Please design the bracket that holds the motor of a miniature slide and takes the screw's thrust, 52.5 N either way, into the base. Datum: base top, rail centreline, motor face; "ahead" means away from the motor.

- Base: two M2.5 screws from below, 13.5 mm across, 6 mm ahead, standing 3.8 mm above the base.
- Rail: 7 mm wide, 4.8 mm high, running through underneath; its flank locates the bracket.
- Motor: 20 mm square, centre 15 mm up, pilot 16 mm across and 1.5 mm long, four M2 threads on a 15.4 mm square. Screws may enter it by 3.5 mm at most.
- A 5 mm screw turns on the motor's axis.
- Home sensor on the right side: two M2 screws 3.3 mm ahead, 4.5 and 12.5 mm up, reaching 2.8 mm in.

The carriage comes to 11.5 mm ahead. Room: 22 mm wide, 27 mm high. Indoor use, 500 a year.

Thrust at 15 mm height tries to tip the bracket, so I want depth along the slide. Of the 11.5 mm available I use 10. The foot screws then stand 4 mm from the front edge, and each sees 52.5 × 15 / 4 / 2 = 98 N, little for an M2.5.

It is milled from 6061-T6 and anodised, 20 mm wide and 25 mm high to match the motor. A seat 16 mm across and 1.6 mm deep centres the pilot without bottoming, and a 12 mm bore clears the screw. The motor's screws sink into 2.5 mm counterbores from the front. That leaves 7.5 mm of grip, so M2 × 10 screws enter the motor by 2.5 mm.

The rail notch is 7.1 × 4.9 mm with 2.5 mm corner reliefs, so the bracket rests on the base and touches only the rail's flank. The sensor's threads are 3.8 mm deep. The upper one's drill point just breaks into the bore, which does no harm there.

The part in CadQuery (millimetres):

```python
"""Motor bracket. Origin: base top, rail centreline, the bracket's front face, 10 ahead of the motor face; Y runs to the motor.
BRACKET_Y, SENSOR_Y, AXIS_Z and SENSOR_Z count from the base's front end and underside."""

from math import radians, tan
import cadquery as cq

WIDTH = 20
AXIS_Z = 20
EDGE = 0.2  # edge break
LEAD_IN = 0.3
CORNER_R = 2
PITCH = {1.4: 0.3, 2: 0.4, 2.5: 0.45, 8: 0.5}  # the M8 is a fine thread
CLEARANCE = {2: 2.2, 2.5: 2.9}
DRILL_POINT = 140
BASE_L, BASE_T = 139, 5
FOOT_X = 6.75
FOOT_TAP = (2.5, 4.5, 5.2)  # thread, tapped depth, drilled depth
RAIL_W = 7
AXIS_H = AXIS_Z - BASE_T
NOTCH_PLAY = 0.1  # the widest rail enters the narrowest notch
NOTCH_W, NOTCH_H, RELIEF_D = RAIL_W + NOTCH_PLAY, 4.9, 2.5
BRACKET_T = 10
BRACKET_Y = BASE_L - BRACKET_T
BRACKET_H = AXIS_H + WIDTH / 2
BRACKET_BORE, BRACKET_FOOT_Y, PILOT_SEAT_DEPTH = 12, 4, 1.6
M2_CBORE, MOTOR_CBORE_DEPTH = 4, 2.5
MOTOR_HOLES = 15.4
PILOT_D = 16
SENSOR_Y = 122.5
SENSOR_Z = 13.5
SENSOR_HOLE_AT = 13.2
SENSOR_HOLE_SPAN = 8
SENSOR_HOLES = [(SENSOR_Y + SENSOR_HOLE_AT, SENSOR_Z + side * SENSOR_HOLE_SPAN / 2) for side in (-1, 1)]
SIDE_TAP = (2, 3.8, 4.4)


def turned(*profile):
    """A solid of revolution about Z from (radius, z) corners."""
    return cq.Workplane("XZ").polyline(profile).close().revolve(360, (0, 0), (0, 1))


def tapped_hole(d, thread, drilled, angle=DRILL_POINT):
    """The room of a blind tapped hole that runs down from z = 0."""
    core = (d - PITCH[d]) / 2
    point = core * tan(radians(90 - angle / 2))
    return turned((0, 0), (d / 2, 0), (d / 2, -thread), (core, -thread), (core, -drilled), (0, -drilled - point))


def seat(d, depth, lead_in=LEAD_IN):
    """The room of a flat-bottomed bore with a lead-in, down from z = 0."""
    return turned((0, 0), (d / 2 + lead_in, 0), (d / 2, -lead_in), (d / 2, -depth), (0, -depth))


def rail_notch():
    """Fits the MGN7 rail's width."""
    half = NOTCH_W / 2
    return (
        cq.Workplane("XZ")
        .polyline([
            (-half - LEAD_IN, 0), (half + LEAD_IN, 0), (half, LEAD_IN),
            (half, NOTCH_H), (-half, NOTCH_H), (-half, LEAD_IN),
        ])
        .close()
        .extrude(-BRACKET_T)
        .pushPoints([(-half, NOTCH_H), (half, NOTCH_H)])
        .circle(RELIEF_D / 2)
        .extrude(-BRACKET_T)
    )


bracket = (
    cq.Workplane("XY")
    .box(WIDTH, BRACKET_T, BRACKET_H, centered=(True, False, False))
    .edges("|Y and >Z")
    .fillet(CORNER_R)
    .faces("<Y or >Y")
    .edges()
    .chamfer(EDGE / 2)
    .cut(rail_notch())
)

# H7, for the NEMA 8 pilot
pilot_seat = seat(PILOT_D, PILOT_SEAT_DEPTH).rotate((0, 0, 0), (1, 0, 0), -90)
bracket = bracket.cut(pilot_seat.translate((0, BRACKET_T, AXIS_H)))

bracket = (
    bracket.copyWorkplane(cq.Workplane("XZ", origin=(0, 0, AXIS_H)))
    .hole(BRACKET_BORE)
    .rarray(MOTOR_HOLES, MOTOR_HOLES, 2, 2)
    .cboreHole(CLEARANCE[2], M2_CBORE, MOTOR_CBORE_DEPTH)
)

foot_tap = tapped_hole(*FOOT_TAP).rotate((0, 0, 0), (1, 0, 0), 180)
for x in (-FOOT_X, FOOT_X):
    bracket = bracket.cut(foot_tap.translate((x, BRACKET_FOOT_Y, 0)))

side_tap = tapped_hole(*SIDE_TAP).rotate((0, 0, 0), (0, 1, 0), 90)
for y, z in SENSOR_HOLES:
    bracket = bracket.cut(side_tap.translate((WIDTH / 2, y - BRACKET_Y, z - BASE_T)))

result = bracket
```
